The worm gear in the knuckle of a prosthetic index or middle finger is open on one side. Design what closes it, keeps grease in and dirt out, and looks like part of the finger. Datum: x along the knuckle axis, z up the straight finger, y to the back of the hand.

- Knuckle: its open face is at x −5.0, 13 mm across. An M1.6 thread sits in a lug of 2 mm radius at y 0.9, z −7.5.
- Behind y 3.0 stands the worm's barrel. The 11.4 mm gear bore breaks out through its side and must be shut too. The worm's own bore is 7.5 mm, along z at x −3.2, y 8.0.
- Gear: 11.0 mm across. Its clutch screw, 5 mm across, turns with it and reaches x −6.27.
- The finger turns 90 degrees round this part, in a hollow 13.6 mm across that ends at x −7.95, with a 45 degree corner of 1.9 mm.

It bears knocks only. We build 600 a year.

The piece is a cap and a curved plug in one, and it carries no drive load. Sintered nylon makes that shape without a mould, which 600 a year would hardly pay for.

- The outside is 13 mm across, flush with the drum, and ends at x −7.8 with a 1.9 mm bevel. That follows the finger's hollow with clearance all round.
- Inside, the floor lies at x −6.5, which is 0.23 mm clear of the turning clutch screw. The end wall is then 1.3 mm thick.
- The rim is 0.8 mm wide and is bedded on the knuckle in sealant, since a gasket would not fit on it.
- Behind y 2.9 the cap continues as a plug of 5.6 mm radius, which fills the opening in the barrel's side. The 7.5 mm worm bore is cut through it as well, so the worm runs free. The plug has no rim and stands 0.1 mm clear of the barrel all round, so that gap is filled with sealant too.
- One M1.6 screw through a small ear holds it, below the finger's hollow.

The part in FreeCAD (millimetres):

```python
"""Wide gear cover."""

import FreeCAD as App
import Part
from FreeCAD import Vector

X, Y, Z = Vector(1, 0, 0), Vector(0, 1, 0), Vector(0, 0, 1)
M16_CLEAR = 1.8
M16_HEAD = 3.0
GAP = 0.1
MODULE = 0.5
TEETH = 20
WORM_PITCH_D = 6.0
WHEEL_X, WHEEL_ROOM = -3.2, 5.7
CENTRES = (TEETH * MODULE + WORM_PITCH_D) / 2
BORE_D, BORE_TOP = 7.5, 3.3
BLOCK, MOTOR_Z = 5.0, -9.5  # half width, motor face
DRUM_R = 6.5
GEAR_BEVEL, GEAR_ROOM = 1.9, (-5.0, -6.5)  # gear cover: its bevel, and its inside over the teeth and over the clutch
GEAR_SCREW, GEAR_SCREW_X, GEAR_EAR = (0.9, -7.5), -5.9, 2.0
SEAT_Y = CENTRES - BLOCK
DRUM, ROOT = 5.0, 7.8

SIDEWAYS = App.Placement(Vector(0, 0, 0), App.Rotation(Vector(1, 1, 1), 120))  # Z to X, X to Y


def boss(at, way, d, length):
    return Part.makeCylinder(d / 2, length, Vector(*at), way)


def gear_dome():
    bevel = Part.makeCone(DRUM_R - GEAR_BEVEL, DRUM_R, GEAR_BEVEL, Vector(0, 0, -ROOT))
    rim = Part.makeCylinder(DRUM_R, ROOT - GEAR_BEVEL - DRUM, Vector(0, 0, -ROOT + GEAR_BEVEL))
    return bevel.fuse(rim).transformed(SIDEWAYS.toMatrix())


def make_gear_cover():
    """The finger's cheek on the thumb side: it stands still and shuts wheel, clutch and worm in with their grease. Its rim and the plug's edge are bedded in sealant."""
    rim, floor = GEAR_ROOM
    seat = Part.makeBox(9, 9 - (SEAT_Y - GAP), 18, Vector(-9, SEAT_Y - GAP, -9))
    ear = boss((GEAR_SCREW_X, *GEAR_SCREW), X, 2 * GEAR_EAR - GAP, -DRUM - GEAR_SCREW_X)
    # it runs on into the barrel as a plug
    plug = boss((-ROOT, 0, 0), X, 2 * (WHEEL_ROOM - GAP), ROOT + rim).common(seat)
    part = gear_dome().cut(seat).multiFuse([ear, plug]).removeSplitter()

    depth = rim - floor
    room = Part.makeCone(WHEEL_ROOM - depth, WHEEL_ROOM, depth, Vector(0, 0, floor))
    part = part.cut(room.transformed(SIDEWAYS.toMatrix()))
    part = part.cut(boss((WHEEL_X, CENTRES, MOTOR_Z), Z, BORE_D, BORE_TOP - MOTOR_Z))
    part = part.cut(boss((0, *GEAR_SCREW), -X, M16_CLEAR, 9))
    part = part.cut(boss((GEAR_SCREW_X, *GEAR_SCREW), -X, M16_HEAD + 0.3, 9))
    return part.removeSplitter()


result = make_gear_cover()
Part.show(result)
```
